This is the green side light's cover on the foredeck of an uncrewed survey boat.

Datum: the centre of an 11 mm lead hole in the deck cover's outer surface.
- It must cover and seal a potted LED module, 50 x 8 x 4 mm, that lies lengthwise over the hole with its underside 2 mm above the surface.
- The light must show green ahead and outboard.
- The cover's surface is gently domed, with a radius of about 0.9 m across the lamp; its exact shape is supplied.
- The cover's edge runs 16 mm outboard of the lamp's centreline.
- Lines and hands slide over it, so nothing may catch.
- Spray, salt and full sun.
- 120 a year are needed.

Nothing may catch and the light has to leave in several directions, so the outside is half an ellipsoid, 144 mm long and 32 mm across, sunk 4 mm into the deck's surface. It stands 12 mm high, and at the foot it is about 31 mm wide, which just fits inside the cover's edge.

The underside is cut to the supplied surface. A flat one would rock on the dome and leave an uneven bed of sealant.

A pocket of 52 x 9 mm takes the module with 2 mm to spare in length and 1 mm in width, and leaves 4 to 6 mm of lens above it.

I print it in green-tinted clear resin. At 120 a year that avoids a mould for a thick lens, which would also sink as it cools. The tint runs through the material, so scratches don't turn the light white.

Bare, it wouldn't stand full sun: UV yellows printed clear resin and makes it brittle, so the light would dim and the lens could crack and let water in. Before it is fitted, the outside therefore gets two coats of UV-blocking clear lacquer, renewed when they dull or wear through. The underside is masked meanwhile, so that the sealant grips the resin itself.

The model, in build123d:

```python
"""Starboard lens."""

import functools
import math
from bisect import bisect
from build123d import *

SIDES = (-1, 1)  # starboard, port
CUT = Mode.SUBTRACT
CROWN = [(10, 337, 301, 272), (276, 350, 300, 282), (810, 362, 294, 318), (950, 370, 292, 328), (1060, 377, 282, 331), (1180, 374, 252, 326),
         (1260, 367, 222, 317), (1300, 355, 208, 309), (1350, 323, 192, 295), (1408, 286, 175, 275), (1450, 277, 166, 263), (1590, 246, 150, 226)]
DECK_X, DECK_Z, DECK_RISE = 62, 289, 3.35  # the flat of the deck passes through here and climbs forward
DECK_SLOPE = math.tan(math.radians(DECK_RISE))
STEP_X, STEP_SLOPE = 858, 0.5  # the foredeck steps up
RAMP_X, RAMP_Z, RAMP_RISE, RAMP_HALF, RAMP_TOP = 41, 222, 23, 152, 190  # the well between the stern corners
RAMP_SLOPE = math.tan(math.radians(RAMP_RISE))
COVER_WALL, BUTYL = 2.5, 0.5  # the bedding under it, as pressed
COVER_TOP = COVER_WALL + BUTYL
LIGHT_X, LIGHT_Y, LIGHT_TURN, LIGHT_L, LIGHT_R, LIGHT_SUNK = 1105, 236, 11, 144, 16, 4
LED = (50, 8, 4)


def deck_z(x):
    return DECK_Z + (x - DECK_X) * DECK_SLOPE


def fair(rows, x, level_start=False):
    """The row at x of a table of offsets, on curves that pass through the given rows and never overshoot them."""
    rates = [[(v - u) / (b[0] - a[0]) for u, v in zip(a, b)] for a, b in zip(rows, rows[1:])]
    first = [1] + [0] * (len(rows[0]) - 1) if level_start else rates[0]
    slopes = [first, *([2 * p * q / (p + q) if p * q > 0 else 0 for p, q in zip(a, b)] for a, b in zip(rates, rates[1:])), rates[-1]]
    k = min(max(bisect([r[0] for r in rows], x) - 1, 0), len(rows) - 2)
    h = rows[k + 1][0] - rows[k][0]
    t = (x - rows[k][0]) / h
    return [(1 + 2 * t) * (1 - t) ** 2 * a + t * (1 - t) ** 2 * h * p + t * t * (3 - 2 * t) * b + t * t * (t - 1) * h * q
            for a, b, p, q in zip(rows[k], rows[k + 1], slopes[k], slopes[k + 1])][1:]


def eased(corners, reaches):
    """A line through corners, each rounded over its reach: the start, three control points a corner, the end."""
    line = [corners[0]]
    for before, p, after, reach in zip(corners, corners[1:], corners[2:], reaches):
        a, b = (tuple(u + (v - u) * reach / math.dist(p, q) for u, v in zip(p, q)) for q in (before, after))
        line += [a, p, b]
    return line + [corners[-1]]


def mirrored(port):
    return [(-y, z) for y, z in reversed(port[1:])] + port[1:]


def height(line, y):
    """The height of an eased line at y."""
    k = min(max(bisect([p[0] for p in line], y) - 1, 0), len(line) - 2)
    if k % 3 == 0:
        (y0, z0), (y1, z1) = line[k:k + 2]
        return z0 + (z1 - z0) * (y - y0) / (y1 - y0)
    (y0, z0), (y1, z1), (y2, z2) = line[k - k % 3 + 1:k - k % 3 + 4]
    t = (y - y0) / (y1 - y0 + math.sqrt((y1 - y0) ** 2 + (y0 - 2 * y1 + y2) * (y - y0)))
    return (1 - t) ** 2 * z0 + 2 * t * (1 - t) * z1 + t * t * z2


def well_line(x):
    """The section of the well between the stern corners at x."""
    floor, deck = RAMP_Z + (x - RAMP_X) * RAMP_SLOPE, deck_z(x) - 2
    lip = (deck + floor + math.hypot(deck - floor, 8)) / 2
    return mirrored(eased([(0, floor), (RAMP_HALF, floor), (RAMP_TOP, lip), (RAMP_TOP + 60, lip + 12)], (22, 13)))


def roof_line(_=0):
    """The side view of the deck's flat and of the step up to the foredeck."""
    step = (STEP_X, deck_z(STEP_X))
    return eased([(0, deck_z(0)), step, (STEP_X + 130, step[1] + 130 * STEP_SLOPE), (1600, 420)], (14, 5))


def crown_z(x, y):
    top, half, shoulder = fair(CROWN, x)
    return top - (top - shoulder) * (y / half) ** 2


def crown_line(x):
    reach = 1.4 * fair(CROWN, x)[1]
    return [(reach * k / 6, crown_z(x, reach * k / 6)) for k in range(-6, 7)]


def top_z(x, y):
    return min(crown_z(x, y), height(roof_line(), x), height(well_line(x), y))


def normal_of(surface, x, y, step=1):
    return Vector(surface(x - step, y) - surface(x + step, y), surface(x, y - step) - surface(x, y + step), 2 * step).normalized()


def on_top(x, y, lift=0.0):
    """A place on the deck, its z along the normal there."""
    normal = normal_of(top_z, x, y)
    return Plane((x, y, top_z(x, y)), x_dir=(normal.Z, 0, -normal.X), z_dir=normal).offset(lift).location


def station(line, x, lift):
    """The points of line(x) on the surface that runs parallel to it, lift higher."""
    here, aft, fore = ([Vector(s, *p) for p in line(s)] for s in (x, x - 1, x + 1))
    chords = [b - a for a, b in zip(here, here[1:])]
    points = []
    for p, a, f, before, after in zip(here, aft, fore, chords[:1] + chords, chords + chords[-1:]):
        run = f - a
        m, n = run.cross(before).normalized(), run.cross(after).normalized()
        step = (m + n) * (lift / (1 + m.dot(n)))
        points.append(p + step - run * (step.X / run.X))
    return points


def rib(points, closed_at, spline=False):
    """A closed section: an eased line or a spline, shut at the height closed_at."""
    if spline:
        edges = [Edge.make_spline(points, parameters=list(range(len(points))))]
    else:
        edges = [Edge.make_line(*points[k:k + 2]) if k % 3 == 0 else Edge.make_bezier(*points[k:k + 3]) for k in range(len(points) - 1) if k % 3 < 2]
    ends = [points[-1], Vector(points[-1].X, points[-1].Y, closed_at), Vector(points[0].X, points[0].Y, closed_at), points[0]]
    return Wire(edges + [Edge.make_line(a, b) for a, b in zip(ends, ends[1:])])


def arcs_and_lines(corners, z=0.0):
    """The edges of a closed outline through corners (x, y, radius)."""
    arcs = []
    for before, (x, y, r), after in zip(corners[-1:] + corners[:-1], corners, corners[1:] + corners[:1]):
        p = Vector(x, y, z)
        u, v = ((Vector(q[0], q[1], z) - p).normalized() for q in (before, after))
        half = math.radians(u.get_angle(v)) / 2
        arcs.append((p + u * (r / math.tan(half)), p + (u + v).normalized() * (r / math.sin(half) - r), p + v * (r / math.tan(half))))
    return [edge for a, b in zip(arcs, arcs[1:] + arcs[:1]) for edge in (Edge.make_three_point_arc(*a), Edge.make_line(a[2], b[0]))]


def rounded(corners, z=0.0):
    return Wire(arcs_and_lines(corners, z))


def oblong(x, y, length, width, r, z=0.0):
    return rounded([(x + i * length / 2, y + j * width / 2, r) for i, j in ((-1, -1), (1, -1), (1, 1), (-1, 1))], z)


@functools.cache
def turtle(depth):
    """All under the crowned top, from which the flat of the deck is cut."""
    return Solid.make_loft([rib(station(crown_line, x, -depth), 90, spline=True) for x in (*range(20, 1220, 40), *range(1220, 1581, 20))])


@functools.cache
def roof(depth):
    side_view = Pos(0, 500) * Rot(0, 0, -90) * Face(rib(station(roof_line, 0, -depth), 100))
    return turtle(depth) & Solid.extrude(side_view, (0, -1000, 0))


def upright(outline, tall):
    return Solid.extrude(Face(outline), (0, 0, tall))


HERE = Location()


def slab(outline, z0, z1, place=HERE, mode=Mode.ADD):
    """Extrudes an outline that lies in XY."""
    add(place * Pos(0, 0, z0) * upright(outline, z1 - z0), mode=mode)


LIGHTS = [on_top(LIGHT_X, side * LIGHT_Y, COVER_TOP) * Rot(0, 0, -side * LIGHT_TURN) for side in SIDES]
side = -1

place = LIGHTS[side > 0]
# Finish: two coats of UV-blocking clear lacquer on the outside, none on the underside
with BuildPart() as lens:
    with BuildSketch(Plane.XZ.shift_origin((0, 0, -LIGHT_SUNK))):
        Ellipse(LIGHT_L / 2, LIGHT_R)
        split(bisect_by=Plane.XZ, keep=Keep.TOP)
    revolve(axis=Axis((0, 0, -LIGHT_SUNK), (1, 0, 0)))
    add(place.inverse() * roof(-COVER_TOP), mode=CUT)
    slab(oblong(0, 0, LED[0] + 2, LED[1] + 1, 1), -5, LED[2] + 2, mode=CUT)

result = lens.part
```
